Design the removable cap that shuts a battery into the foot of a handheld device, opened by finger and thumb without tools, 200 a year. The handle's bore, measured from the middle of its foot, is 36 × 24 mm with a flat rear and a round nose, and widens to 37.6 × 25.6 mm over the lowest 0.6 mm, with a 45° cone from there up to the bore at z = 1.4; each flat side has a pocket 1 mm deep at x = −16.8 to −10.8 with a square sill at z = 12, and a push tab that presses inward at x = −3.5 to −1.5, z = 15.2 to 16.6, with up to 20 N. A notch 8 mm wide through the wall of the nose, from the foot up to z = 4, lets a fingernail in. The battery's underside is at z = 21, on two foam strips 5.5 mm wide and 3 mm thick when squeezed, centred at y = ±6.25, and its mated connector (6.4 × 3.8 × 24 mm) and charging plug (9.8 × 5.7 × 7.8 mm) must lie below it.

The cap needs a catch that the two push tabs can release, so each side has a leaf 1.2 mm thick, rooted at x = 7 and ending in a barb. Printed in PETG on the cap's floor, the leaves bend along their layers.

The tab pushes 9.5 mm from the root, while the barb is 20.8 mm out. As a simple beam, a 0.6 mm push moves the barb about 1.7 mm, against a 0.8 mm catch. Strain at the root is 1.5 × 1.2 × 0.6/9.5² = 1.2 per cent. A rib 0.7 mm behind the leaf takes a harder squeeze.

Barbs are square below, to hold, and ramped above, to click in. A conical rim seats in the widened mouth.

The connectors lie in a trough 14.6 mm wide. Its walls close in at 45° to a 7 mm slot, leaving flat ledges for the foam strips. A nail slot in the nose helps to draw the cap.

The part in FreeCAD (millimetres):

```python
"""Battery cap."""

import math

import FreeCAD as App
import Part
from FreeCAD import Vector

WALL = 2.0
GRIP_L = 40.0
GRIP_W = 28.0
GRIP_R = 3.0
NOSE_X = (GRIP_L - GRIP_W) / 2  # centre of the round nose
BORE_Y = GRIP_W / 2 - WALL
TAB_ROOT = 4.5
PIP_XS = (-3.5, -1.5)
SILL_Z, CATCH, BARB_XS, BARB_LAND, BARB_RAMP = 12.0, 0.8, (-16.3, -11.3), 2.0, 3.0  # square catch of the cap's barbs
MOUTH, LAND = 0.8, 0.6  # conical seat of the cap
CAP_H, CAP_FLOOR, CAP_WALL, CAP_PLAY, CAP_TRAVEL = 18.0, 2.0, 1.2, 0.25, 0.4
LEAF_ROOT, LEAF_Z, LEAF_GAP, TROUGH_W, TROUGH_SLOT = 7.0, 8.0, 1.8, 14.6, 7.0
LEAF_TRAVEL = 0.7  # where the handle's tab pushes, up to the stop


def block(xs, ys, zs):
    """A box between two values on each axis."""
    return Part.makeBox(*(abs(b - a) for a, b in (xs, ys, zs)), Vector(min(xs), min(ys), min(zs)))


def outline(x, points):
    """A face across the X axis, from (y, z) points."""
    corners = [Vector(x, y, z) for y, z in points]
    return Part.Face(Part.makePolygon(corners + corners[:1]))


def about(middle, size):
    return middle - size / 2, middle + size / 2


def line(a, b):
    return Part.LineSegment(a, b).toShape()


def arc(a, b, c):
    return Part.Arc(a, b, c).toShape()


def grip_section(inset, z):
    """Flat at the rear and the sides, round at the nose."""
    rear, half = inset - GRIP_L / 2, GRIP_W / 2 - inset
    r = max(GRIP_R - inset, 0.5)
    m = r * (1 - math.sqrt(0.5))  # from the corner's sides to the middle of its arc
    p = [Vector(x, y, z) for x, y in (
        (NOSE_X, half), (rear + r, half), (rear + m, half - m), (rear, half - r),
        (rear, r - half), (rear + m, m - half), (rear + r, -half), (NOSE_X, -half),
        (NOSE_X + half, 0))]
    return Part.Wire([
        line(p[0], p[1]), arc(p[1], p[2], p[3]), line(p[3], p[4]),
        arc(p[4], p[5], p[6]), line(p[6], p[7]), arc(p[7], p[8], p[0])])


inset = WALL + CAP_PLAY
face_y, barb_y = GRIP_W / 2 - inset, BORE_Y + CATCH
leaf_y, rear = face_y - CAP_WALL, -GRIP_L / 2
rib_y, land = leaf_y - LEAF_GAP, LAND + CAP_PLAY - CAP_TRAVEL

# Plug with a conical rim, which stops on the grip's seat just past the catch
rim = Part.Face(grip_section(inset - MOUTH, 0)).extrude(Vector(0, 0, land))
seat = Part.makeLoft([grip_section(inset - MOUTH, land), grip_section(inset, land + MOUTH)], True, True)
plug = Part.Face(grip_section(inset, land + MOUTH)).extrude(Vector(0, 0, CAP_H - 0.8 - land - MOUTH))
tip = Part.makeLoft([grip_section(inset, CAP_H - 0.8), grip_section(inset + 0.3, CAP_H)], True, True)
cap = rim.multiFuse([seat, plug, tip]).removeSplitter()

# Trough for the connectors, under two flat ledges that carry the battery
half = [(TROUGH_W / 2, CAP_FLOOR), (TROUGH_W / 2, CAP_H - 1.2 - (TROUGH_W - TROUGH_SLOT) / 2),
        (TROUGH_SLOT / 2, CAP_H - 1.2), (TROUGH_SLOT / 2, CAP_H)]
trough = outline(rear, half + [(-y, z) for y, z in reversed(half)]).extrude(Vector(GRIP_L, 0, 0))
sides = Part.makePolygon([Vector(NOSE_X, leaf_y, 0), Vector(rear, leaf_y, 0),
                          Vector(rear, -leaf_y, 0), Vector(NOSE_X, -leaf_y, 0)])
nose = arc(Vector(NOSE_X, -leaf_y, 0), Vector(NOSE_X + leaf_y, 0, 0), Vector(NOSE_X, leaf_y, 0))
inside = Part.Face(Part.Wire(sides.Edges + [nose])).extrude(Vector(0, 0, CAP_H))
cap = cap.cut(trough.common(inside))

for side in (-1, 1):
    # A leaf that bends along its layers. The grip's tab pushes it near its root, and so frees the barb
    cap = cap.cut(block((rear, LEAF_ROOT), (side * rib_y, side * leaf_y), (LEAF_Z, CAP_H)))
    cap = cap.cut(block((rear, LEAF_ROOT), (side * rib_y, side * GRIP_W), (TAB_ROOT, LEAF_Z)))
    cap = cap.cut(block((rear, BARB_XS[0]), (side * rib_y, side * GRIP_W), (LEAF_Z, CAP_H)))
    cap = cap.removeSplitter()
    # A stop behind it takes the finger's force once the barb is free
    cap = cap.fuse(block(PIP_XS, (side * rib_y, side * (leaf_y - LEAF_TRAVEL)), (TAB_ROOT, CAP_H)))
    # Its barb: square below, where it catches, and ramped above
    barb = [(face_y, SILL_Z), (barb_y, SILL_Z), (barb_y, SILL_Z + BARB_LAND), (face_y, SILL_Z + BARB_LAND + BARB_RAMP)]
    barb = outline(BARB_XS[0], [(side * y, z) for y, z in barb])
    cap = cap.fuse(barb.extrude(Vector(BARB_XS[1] - BARB_XS[0], 0, 0))).removeSplitter()

# Nail slot
cap = cap.cut(block((NOSE_X + 8, GRIP_L / 2), about(0, 7), (CAP_FLOOR, CAP_FLOOR + 2)))

result = cap.removeSplitter()
Part.show(result)
```
